A robot must see a stair edge before it gets there. This bracket holds one infrared distance sensor and sets its aim; we need 800 a year.

The sensor looks 17 degrees below horizontal from 76 mm above the ground, and its spot should land within 20 mm of the calculated place. Its body is 20 × 13 × 10 mm. Its ears are 36 mm across, with two M3 holes 28 mm apart, and its two 5 mm lenses sit 8 mm apart between them.

Datum: the point on the robot's floor plate straight below the middle of the sensor's front face. That middle is 36 mm up. The plate has M3 threads 22 mm behind the datum, 14 mm to each side, reached from above. The load is only the 4 g sensor and vibration. The place is indoors but sometimes damp.

One bend fixes the aim, so nothing needs adjusting. An error of 1 degree shifts the spot by 76 / sin² 17° × π / 180 = 16 mm, inside the 20 mm allowed, and a press brake holds that.

The bracket is 2 mm S235 steel, laser cut, 40 mm wide to take the 36 mm ears. It is zinc plated after bending, since bare steel would rust in the damp. Its foot lies flat on the plate with two 3.4 mm holes. The upright leans forward by 17 degrees and ends about 44 mm up, 2 mm beyond the sensor's front face.

The sensor sits behind the upright and looks through a 16 × 10 mm window, which clears the 13 mm that its lenses span. Two M3 clinch nuts beside the window take its screws from behind, so sensor and bracket are joined on the bench and go in as one unit.

The part in OpenSCAD (millimetres):

```openscad
// Cliff bracket.
// Aims a cliff sensor at the floor ahead

$fn = 96;

LIP_Z = 20;
LIP_T = 3;
SHEET = 2;
BEND_R = 2;
CLEAR = 3.4;  // M3, ISO 273 medium
CLINCH = 4.2;  // hole of an M3 self-clinching nut
MOUNT_H = 15;
FLOOR_Z = LIP_Z + LIP_T + MOUNT_H;
FLOOR_TOP = FLOOR_Z + SHEET;
CLIFF_Z = 76;
CLIFF_DIP = 17;
CLIFF_PITCH = 28;
CLIFF_W = 40;  // width
CLIFF_HEAD = 8.5;  // upright past the sensor's middle
CLIFF_HEEL = 30;  // foot's end behind the datum
CLIFF_FIX = 22;  // holes behind the datum
SIDES = [-1, 1];
eps = 0.01;

function polar(r, a) = r * [cos(a), sin(a)];

function arc(centre, r, from, to, steps = 24) =
    [for (i = [0:steps]) centre + polar(r, from + (to - from) * i / steps)];

// a sensor looks along its -z
module cliff_seat() {
    translate([0, 0, CLIFF_Z - FLOOR_TOP])
        rotate([CLIFF_DIP - 90, 0, 0])
            children();
}

// The section of the bent sheet, foot along x and upright along y
module folded() {
    back = 180 + CLIFF_DIP;  // direction of the upright's outer face
    top = [0, CLIFF_Z - FLOOR_TOP]
        + polar(CLIFF_HEAD, 90 + CLIFF_DIP)
        + polar(SHEET / 2, back);
    corner = top[0] + (top[1] - SHEET / 2) * tan(CLIFF_DIP);
    bend = [
        corner + (BEND_R + SHEET / 2) / tan((90 + CLIFF_DIP) / 2),
        SHEET + BEND_R
    ];

    polygon(concat(
        [[CLIFF_HEEL, 0]],
        arc(bend, BEND_R + SHEET, 270, back),
        [top + polar(SHEET / 2, back), top - polar(SHEET / 2, back)],
        arc(bend, BEND_R, back, 270),
        [[CLIFF_HEEL, SHEET]]
    ));
}

module cliff_bracket() {
    difference() {
        rotate([90, 0, 90])
            linear_extrude(CLIFF_W, center = true)
                folded();

        // holes in the foot
        for (k = SIDES)
            translate([k * CLIFF_PITCH / 2, CLIFF_FIX, -eps])
                cylinder(d = CLEAR, h = SHEET + 2 * eps);

        // sensor window and its nuts
        cliff_seat()
            translate([0, 0, -SHEET - eps])
                linear_extrude(SHEET + 2 * eps) {
                    offset(r = 2)
                        square([16 - 2 * 2, 10 - 2 * 2], center = true);
                    for (k = SIDES)
                        translate([k * CLIFF_PITCH / 2, 0])
                            circle(d = CLINCH);
                }
    }
}

cliff_bracket();
```
